A stone saw's bridge runs on a rail along the top of two side beams. Each beam has a 25 mm thick seat above a 15 mm flange. Both are 180 mm wide and stand 160 mm apart, joined by a single 10 mm web in the middle. At two stations towards the rear, the seat's edges need propping.

- The rail lies 50 mm to one side of the web, and a passing guide block presses on it with up to 11 kN.
- One prop is needed at each edge of the seat, at both stations of both beams.
- Nothing may stand out past the 180 mm width.
- The rear station lies at the very end of the beam, against a closing plate.
- Wet stone dust settles on everything.
- 480 a year.

The prop works in plain compression, so a length of flat bar is enough: S235, 60 x 8 mm, sawn square at 160 mm, welded to flange and seat, and painted with the frame.

If one prop took the whole 11 kN, the stress would be 11,000 / (60 x 8) = 23 MPa. For buckling over its 8 mm thickness, with hinged ends, Euler's formula gives about 200 kN, but the steel yields before that: the bar carries 60 x 8 x 235 = 113 kN at most, still far above 11 kN.

The bar's 60 mm side runs along the beam, with its outer face flush with the seat's edge. There it props the edge at the greatest distance from the web, and nothing protrudes. It has no holes or bevels, so the saw cut is the only operation before welding.

CAD program (CadQuery, mm):

```python
"""Narrow stiffener."""

import cadquery as cq

BEAM_FRONT, BEAM_REAR = -190, 2920
BEAM_WEB_H = 160
STIFFENER_T = 8
STIFFENERS = {"Wide stiffener": (210, [BEAM_FRONT + 105]), "Stiffener": (115, [312, 837, 1362, 1887, 2578]), "Narrow stiffener": (60, [2160, BEAM_REAR - 30])}

x = STIFFENER_T
y = STIFFENERS["Narrow stiffener"][0]
z = BEAM_WEB_H

result = cq.Workplane("XY").box(x, y, z, centered=(True, True, False))
```
